Water reaches a cleaning robot's spray pipe through a push-in elbow. We need the upright piece between them, welded to the pipe; 200 a year. Heights are from the pipe's centre.

- Pipe: aluminium, 20 outside, 10 bore, with a 14 mm hole in its top down to 4 above centre.
- Elbow: takes a 14 mm tube, 18 deep, on a soft seal. Its release ring needs 2 mm of free tube below it. The hose leaves level, 33 above the elbow's lower end.
- The hose is 14 mm and passes back over a hood whose crown is 44.6 up. Keep 10 mm between them.

Pressure is up to 6 bar. At worst the elbow is pushed sideways with 92 N at the hose's height. The elbow comes off by hand whenever the robot brushes dry, so the tube's end sees a lot of use.

The hose sets the height. With the stub 52 long, standing 4 above the pipe's centre, the hose's axis is 71 up and its underside 19 above the crown.

The weld is the weak place, since heat softens the aluminium there. 92 N acts 61 above the pipe's top, which makes 5.6 N m. A plain 14 x 10 tube would see 28 MPa at the weld. So the stub is 18 across from the pipe's top up to 36 above centre, and the stress falls to 11 MPa, provided that the weld fills the gap under the shoulder. The shoulder is flat and the pipe round, so they touch only along the pipe's crest; at the sides the gap is 2.9 high at the foot and 5.6 at the shoulder's rim. Left open, it would leave the 14 mm foot to bear 30 MPa alone. The shoulder also sets its depth in the pipe's hole, with a 14 mm foot 6 long.

The top 20 mm are 14 across: 18 for the elbow's socket and 2 for its release ring. A 0.8 chamfer on the end spares the elbow's seal each time it is pushed on. The 10 mm bore matches the pipe's.

It is turned from 6063-T6, which welds readily to the pipe.

CAD program (CadQuery, mm):

```python
"""Inlet stub, upright; z = 0 is its foot, 4 above the pipe's centre."""

import cadquery as cq

HOSE_D = 14
HOSE_WALL = 2
PIPE_D = 20
INLET_D = 18
INLET_FOOT = 4
INLET_L = 52
ELBOW_SOCKET = 18

COLLAR_Z0 = PIPE_D / 2 - INLET_FOOT
COLLAR_Z1 = INLET_L - ELBOW_SOCKET - 2  # the elbow's collet needs 2 to let go

result = (
    cq.Workplane("XY")
    .circle(HOSE_D / 2)
    .extrude(INLET_L)
    .faces(">Z")
    .edges()
    .chamfer(0.8)  # spares the elbow's seal
    .union(
        cq.Workplane("XY", origin=(0, 0, COLLAR_Z0))
        .circle(INLET_D / 2)
        .extrude(COLLAR_Z1 - COLLAR_Z0)
    )
    .cut(cq.Workplane("XY").circle(HOSE_D / 2 - HOSE_WALL).extrude(INLET_L))
)
```
